- Keeps a battery pack from rattling under its door on the back of a walking exoskeleton.
- The pack weighs 820 g. Its face toward the door measures 78 × 140 mm, with 5 mm corners.
- The closed door lies 2 mm from that face, and is flat.
- One pad acts near each short end of a pack; there are two packs side by side.
- Loads: the jolt of each step, and repeated opening when packs are changed. The pad stays on the door.
- Indoors, 400 a year.

The gap is 2 mm, and something springy has to fill it at every tolerance of pack and door. I use 3 mm foam: closing the door squeezes it by 1 mm, a third of its thickness, so it keeps pressing.

Each pad is a strip of 60 × 12 mm. Across a 78 mm pack that leaves 9 mm free at each side, so it bears on the flat face and not on the rounded corners. Two narrow strips near the ends steady the pack against tipping, with less force on the door than a full sheet would give.

The strips are laser-cut from sheet with 2 mm corners, which are slower to peel than sharp ones, and glued to the door.

The part in build123d (millimetres):

```python
"""Door pad."""

from build123d import *

DOOR_PAD = (60, 12, 3)


def folds(flat, thick, bends):
    solids = []
    for bend in bends:
        for zone in (flat & bend.strip(0, bend.allowance)).faces():
            marks = [(bend.line.inverse() * Pos(v.X, v.Y)).position for v in zone.vertices()]
            (a0, *_, a1), (b0, *_, b1) = (sorted(p.Y for p in marks if abs(p.X - x) < 1e-4) for x in (0, bend.allowance))
            cut = lambda t: Wire.make_polygon([(bend.allowance * t, y, z) for y, z in ((a0 + (b0 - a0) * t, 0), (a1 + (b1 - a1) * t, 0), (a1 + (b1 - a1) * t, thick), (a0 + (b0 - a0) * t, thick))])
            if abs(a0 - b0) + abs(a1 - b1) < 1e-4:
                solids.append(bend.line * Solid.revolve(Face(cut(0)), abs(bend.angle), Axis((0, 0, bend.centre), (0, -bend.angle, 0))))
            else:
                solids.append(Solid.make_loft([bend.turn(k / 8) * bend.line * cut(k / 8) for k in range(9)]))
        beyond = Sketch((flat & bend.strip(bend.allowance, 2000)).faces())
        solids += [bend.turn() * solid for solid in folds(beyond, thick, bend.further)]
        flat = Sketch((flat - bend.strip(0, 2000)).faces())
    return solids + [Solid.extrude(face, (0, 0, thick)) for face in flat.faces()]


def folded(flat, thick, bends):
    """A flat piece, bent."""
    with BuildPart() as piece:
        add(folds(flat, thick, bends))
    return piece.part


def door_pad_flat():
    with BuildSketch() as flat:
        RectangleRounded(*DOOR_PAD[:2], 2)
    return flat.sketch, DOOR_PAD[2], []


result = folded(*door_pad_flat())
```
